Hinge pin for the sprung gate of a small clip. The gate ends in a fork that straddles a flat tongue, and the pin joins them for good.

Sizes from the middle plane of the fork:
- The tongue is 1.92 mm thick, in a slot 2.2 mm wide.
- The gate is 5.2 mm round and has a 3.6 mm bore along its axis, so at the pin each aluminium cheek runs only from 1.8 to 2.6 mm.
- Holes in the cheeks and the tongue will be drilled to suit, up to 2 mm. The cheeks may differ.
- The gate swings 46 degrees and must stay free after the pin is fastened.
- Load across the pin: up to about 30 N, from the spring and a finger.
- It gets wet.

The bench fits 100,000 a year.

Strength isn't the problem. Where the pin is thinnest, at 1.2 mm, half of the 30 N gives only about 13 MPa in shear. Bending is worse, because the bore leaves the pin bare between tongue and cheeks. From mid-cheek to the middle of the tongue's half, 15 N x (2.2 - 0.48) mm = 26 N mm, which is about 54 MPa in the 1.7 mm shank. Soft 304 yields at about 200 MPa. The risk is that fastening the pin squeezes the fork onto the tongue and jams the gate.

So the pin has a shoulder. Its 1.7 mm shank passes the near cheek and the tongue and stops 1.9 mm beyond the middle plane, on the far cheek. Only a 1.2 mm tail goes on through that cheek, and it is spun over outside. The bore leaves the cheek curved inside, so the shoulder needs a flat seat: drill 1.8 mm through the near cheek and the tongue, go 0.1 mm into the far cheek with a flat-ended 1.8 mm cutter, because a drill's point would leave a cone, then drill 1.3 mm through the rest. The setting force is taken between shoulder and tail, and the slot keeps its width. The 2.5 mm head stands 0.05 mm clear of the near cheek, so it never pulls on it.

Soft 304 stainless can be headed cold in one blow, spins over without cracking and doesn't rust.

CAD program (FreeCAD, mm):

```python
"""Gate rivet. As set: a shouldered pin, whose head stands a little clear of the near cheek and whose tail grips the far one."""

import math

import FreeCAD as App
import Part
from FreeCAD import Vector

GATE_D = 5.2
RIVET_D, RIVET_TAIL, RIVET_PLAY, RIVET_HEAD, RIVET_HEAD_H = 1.7, 1.2, 0.1, 2.5, 0.7
RIVET_SEAT = -1.9  # the rivet's shoulder stands on the far cheek, so that setting it doesn't close the fork


def dome_radius(r, h):
    """Radius of the sphere whose cap has the base radius r and the height h."""
    return (r**2 + h**2) / (2 * h)


def dome(r, h, z, up):
    """Spherical cap with its flat base at height z, rising along +z (up = 1) or -z (up = -1)."""
    radius = dome_radius(r, h)
    base_angle = math.degrees(math.asin((radius - h) / radius))
    return Part.makeSphere(radius, Vector(0, 0, z + up * (h - radius)), Vector(0, 0, up), base_angle, 90, 360)


top, foot = GATE_D / 2 + RIVET_PLAY / 2, -GATE_D / 2
head = dome(RIVET_HEAD / 2, RIVET_HEAD_H, top, 1)
shank = Part.makeCylinder(RIVET_D / 2, top - RIVET_SEAT, Vector(0, 0, RIVET_SEAT))
tail = Part.makeCylinder(RIVET_TAIL / 2, RIVET_SEAT - foot, Vector(0, 0, foot))
tail_head = dome(0.85 * RIVET_TAIL, RIVET_TAIL / 2, foot, -1)
rivet = shank.multiFuse([head, tail, tail_head]).removeSplitter()

result = rivet
Part.show(result)
```
